- Hand-turned cap on the side of a fishing reel. It sets the spool's end play, from nothing to 0.3 mm, and keeps spray out.
- Datum: the cover's flat face round the spool axis.
- It screws on a bronze bush with an M12 × 0.5 male thread, from 2.3 to 6.5 mm above the datum.
- Below the thread, centred at 1.55 mm, a 10 × 1 O-ring lies in a groove of 10.6 mm diameter.
- A rubber pad, 8 mm across, stands 0.4 mm proud of the bush's end, at 6.9 mm. The cap presses it lightly.
- Room: a round recess in the cover, 18.3 mm wide; a star wheel's arms pass 13 mm above the datum.
- Wet, salty fingers turn it.
- Yearly need: 10,000.

Wet fingers must turn this cap by fractions of a millimetre, and it must stay where it is left. I turn it from 6061 aluminium and anodise it against salt.

The outside is 17.5 mm, which leaves 0.4 mm all round in the recess, with 55 straight knurled grooves for grip. The thread moves the cap 0.5 mm a turn, so 0.3 mm of end play is 0.6 of a turn.

The flat floor is 6.5 mm deep. It touches the pad while the mouth is still 0.4 mm off the cover, which leaves travel to squeeze the rubber. The floor is 0.6 mm thick, enough for a light press.

The mouth is 12.2 mm in diameter. Over the 10.6 mm groove it leaves 0.8 mm for a 1 mm ring, a squeeze of a fifth, which seals and also holds the setting. A 20° lead-in, 0.7 mm long, keeps the edge from cutting the ring. A relief beyond the thread gives the tool room to run out.

CAD program (FreeCAD, mm):

```python
"""Tension cap.

Z0 is its mouth, 0.4 mm above the cover's flat face when the floor just touches the pad.
CAP_SEAT (that face) and SHAFT_TIP are heights from the middle of the spool.
"""

from math import radians, tan

import FreeCAD as App
import Part
from FreeCAD import Vector

KNURL_DEPTH = 0.25
CAP_SEAT = 48
SHAFT_TIP = 53.6
THRUST_T = 0.5
PAD_T = 0.8
CAP_D = 17.5
CAP_L = 7.1
CAP_GAP = 0.4
CAP_THREAD = 12
CAP_MOUTH_D = 12.2
CAP_KNURLS = 55
CAP_BORE, CAP_FLOOR = (2, 5.4), SHAFT_TIP + THRUST_T + PAD_T - CAP_SEAT - CAP_GAP  # ends of the mouth and the thread
CAP_LEAD, CAP_LEAD_ANGLE = 0.7, 20  # the mouth's lead-in for the O-ring


def section(points):
    """Half the section of a round piece, (r, z)."""
    return Part.Face(Part.makePolygon([Vector(x, 0, z) for x, z in [*points, points[0]]]))


def knurl(r, count, start, end):
    """The grooves of a straight knurl."""
    d = KNURL_DEPTH
    corners = [(r + d, 0), (r, d), (r - d, 0), (r, -d), (r + d, 0)]
    profile = Part.Face(Part.makePolygon([Vector(x, y, start) for x, y in corners]))
    groove = profile.extrude(Vector(0, 0, end - start))
    return [groove.rotated(Vector(0, 0, 0), Vector(0, 0, 1), i * 360 / count) for i in range(count)]


def cap_lead():
    return [(CAP_MOUTH_D / 2 + CAP_LEAD * tan(radians(CAP_LEAD_ANGLE)), 0), (CAP_MOUTH_D / 2, CAP_LEAD)]


r, mouth, thread, (start, end) = CAP_D / 2, CAP_MOUTH_D / 2, CAP_THREAD / 2, CAP_BORE
cap = section([*cap_lead()[::-1], (r - 0.4, 0), (r, 0.4), (r, CAP_L - 0.8), (r - 0.8, CAP_L), (0, CAP_L), (0, CAP_FLOOR),
               (mouth, CAP_FLOOR), (mouth, end), (thread, end), (thread, start), (mouth, start)])
cap = cap.revolve(Vector(0, 0, 0), Vector(0, 0, 1), 360)
cap = cap.cut(knurl(r, CAP_KNURLS, 0, CAP_L))

result = cap
Part.show(result)
```
